Where a robot arm reaches the end of its travel, it should meet something softer than iron. This part is that cushion. Six sit on each robot, so 1,200 are needed a year.

Each covers a steel shoe, 50 by 30 mm and 8 mm thick. The striking face must lie 14 mm above the shoe. Two M8 cap screws, 26 mm apart on the long centre line, hold the shoe down. They go in after the cushion is on, and their 13 mm heads stand 4 mm out of the shoe.

Size it for an arm that sinks with its brake open: 3.6 kN m at a radius of about 190 mm, so 19 kN. At four places metal takes over after 3 mm of travel. At the two on the elbow nothing else lands. Expect grease and dust.

The cushion must give 3 mm and come back, and still bear 19 kN on a small face. Soft rubber would flatten, so I take urethane rubber of 90 Shore A. It is pressed and cured straight onto the shoe, which lies in the mould. The bond needs no screws of its own.

The block covers the whole shoe, 50 by 30 mm, and is 14 mm high. Three millimetres are then about a fifth of its height. Two holes of 15 mm let the screws and their driver through. The heads end 10 mm below the striking face, so the arm doesn't reach them before the rubber is crushed.

The holes and the rounded edge leave about 770 mm² flat at the face, which makes some 25 MPa under 19 kN. How far the elbow's blocks give under that must be tested.

The sides have 2 degrees of draft for the mould, and the striking edge is rounded by 2 mm so that it doesn't tear.

CAD program (CadQuery, mm):

```python
"""Stop block. z = 0 is the underside of the steel shoe; the rubber starts on the shoe's top, at z = 8, and its striking face is at z = 22."""

import cadquery as cq

SINK = {4: 8, 5: 10, 6: 11, 8: 14.5, 10: 17.5, 12: 20, 16: 25}

STOP_BLOCK, STOP_BLOCK_SCREWS = (50, 30, 22), [(-13, 0), (13, 0)]
STOP_SHOE = 8

STOP_FACE = cq.Sketch().rect(*STOP_BLOCK[:2]).vertices().fillet(3)

block = (
    cq.Workplane("XY", origin=(0, 0, STOP_SHOE))
    .placeSketch(STOP_FACE)
    .extrude(STOP_BLOCK[2] - STOP_SHOE, taper=2)
    .faces(">Z")
    .edges()
    .fillet(2)
    .faces(">Z")
    .workplane(origin=(0, 0, STOP_BLOCK[2]))
    .pushPoints(STOP_BLOCK_SCREWS)
    .hole(SINK[8] + 0.5)
)

result = block
```
